One end of a hot cutting wire is held in this housing, which rides up and down a column. Positions along the wire are from the column's centre line, outboard positive.

- Two 12 mm spacers carry it from behind at -50 and +50, on the wire's level. Their M5 screws reach 9 mm past its rear face.
- The wire ends on an upright contact at -63. Insulators with 10.9 mm spigots, 6 mm long, hold the contact from above and below; their flanges seat 60 mm apart.
- Fingers must reach the contact to string the wire.
- A 60 mm square fan at the outboard end blows inboard along the wire. Its four M4 screws are 50 mm apart and enter 8.5 mm.
- A terminal strip, 40 x 12 x 11 mm, lies inside, reached from behind. Its lid has two M4 screws, 69 mm apart, centred at +101.
- Loads: 19 N of wire pull, 0.5 kg of tool.
- 120 a year.
- The left head's housing is cut from the same section and turned over. Three M4 screws hold a wire tensioner on its front, 17 mm above the wire's level, and enter 5 mm.

The fan sets the shape: a 60 mm square duct, open at both ends. A plain tube with a 3 mm wall would give the M5 screws only 3 mm of thread, so I have the section extruded in 6063-T6 with what the screws need.

- A band 8 mm thick and 12 mm wide runs along the rear wall for the spacers' and lid's threads.
- A port in each corner is tapped M4, 12 mm deep, for the fan. The ports are slit toward the inside, so that the die needs no thin closed cores.

The piece is cut 228 mm long. At the inboard end a notch, 42 mm high and 10 mm deep, opens front and back for fingers. The insulators' 11 mm holes lie just behind it, 12 mm from the end. A 58 x 34 mm hatch in the rear wall passes the terminal strip.

The section also has a thicker band low in the front wall. It is 6 mm thick, for the tensioner's threads in the left housing, and stays untapped here.

The model, in FreeCAD:

```python
"""Right housing. The origin is in the middle of the inboard end, on the wire's level and 75 mm inboard of the column's centre line; x runs outboard, y to the rear, z up."""

import FreeCAD as App
import Part
from FreeCAD import Vector
from math import sqrt

X, Y, Z = Vector(1, 0, 0), Vector(0, 1, 0), Vector(0, 0, 1)
BOTH = (-1, 1)
RAIL_X = 675
COLUMN_U = 160
COLUMN_X = RAIL_X + COLUMN_U
SPACER_X = 50
HOUSING, HOUSING_T, HOUSING_L, HOUSING_X, NOTCH_H, NOTCH_DEPTH = 60, 3, 228, 760, 42, 10
NOTCH_R = (NOTCH_H**2 / 4 + NOTCH_DEPTH**2) / (2 * NOTCH_DEPTH)
FAN_HOLES = 50
HOUSING_BOSS = 8
CONTACT_X = 12
INSULATOR_HOLE = 11
REAR_BAND, FRONT_BAND = (8, 12), (6, 10)  # thickness and width; the front band is tapped only in the left housing
LID_X = 176
LID_SCREWS = 69
HATCH = (58, 34)
HATCH_R = 7
TENSION = 20
TENSION_DROP = 3
TENSION_Z = TENSION_DROP - (HOUSING - TENSION) / 2
TAP_DRILL = {4: 3.3}


def grid(a, b):
    return [(s * a / 2, t * b / 2) for s in BOTH for t in BOTH]


def bar(width, height, y=0, z=0):
    """A bar as long as the housing, centred on y and z."""
    return Part.makeBox(HOUSING_L, width, height, Vector(0, y - width / 2, z - height / 2))


def rounded(box, radius, along):
    """Rounds the four edges of the box that run along the given axis."""
    edges = [e for e in box.Edges if e.tangentAt(e.FirstParameter).cross(along).Length < 1e-6]
    return box.makeFillet(radius, edges)


# mouth, direction, diameter and depth; threads have their full diameter
HOUSING_HOLES = [
    *[(Vector(HOUSING_L, y, z), -X, 4, 12) for y, z in grid(FAN_HOLES, FAN_HOLES)],
    *[(Vector(COLUMN_X - HOUSING_X + s * SPACER_X, HOUSING / 2, 0), -Y, 5, REAR_BAND[0]) for s in BOTH],
    *[(Vector(LID_X + s * LID_SCREWS / 2, HOUSING / 2, 0), -Y, 4, REAR_BAND[0]) for s in BOTH],
    (Vector(CONTACT_X, 0, HOUSING / 2), -Z, INSULATOR_HOLE, HOUSING),
]


def housing_duct():
    """A square duct with an open port in each corner for the screws of a 60 mm fan, and two bands for threads."""
    corners = [Vector(0, y, z) for y, z in grid(FAN_HOLES, FAN_HOLES)]
    solid_parts = [Part.makeCylinder(HOUSING_BOSS / 2, HOUSING_L, p, X) for p in corners]
    for (thick, wide), (y, z) in ((REAR_BAND, (HOUSING / 2, 0)), (FRONT_BAND, (-HOUSING / 2, TENSION_Z))):
        solid_parts.append(rounded(bar(2 * thick, wide, y, z), 1, X))
    room = bar(HOUSING - 2 * HOUSING_T, HOUSING - 2 * HOUSING_T).cut(solid_parts)

    duct = rounded(bar(HOUSING, HOUSING), 1, X).cut(room)
    ports = [Part.makeCylinder(TAP_DRILL[4] / 2, HOUSING_L, p, X) for p in corners]
    for turn in (-45, 45):
        ports.append(bar(FAN_HOLES * sqrt(2), TAP_DRILL[4] / 2).rotated(Vector(), X, turn))
    return duct.cut(ports).removeSplitter()


piece = housing_duct()

# a notch in front and back, to string the wire
notch = Part.makeCylinder(NOTCH_R, 2 * HOUSING, Vector(NOTCH_DEPTH - NOTCH_R, -HOUSING, 0), Y)
piece = piece.cut(notch)

# the hatch to the terminals
hatch = Part.makeBox(HATCH[0], HOUSING / 2, HATCH[1], Vector(LID_X - HATCH[0] / 2, 0, -HATCH[1] / 2))
piece = piece.cut(rounded(hatch, HATCH_R, Y))

piece = piece.cut([Part.makeCylinder(d / 2, depth, at, along) for at, along, d, depth in HOUSING_HOLES])

result = piece.removeSplitter()
Part.show(result)
```
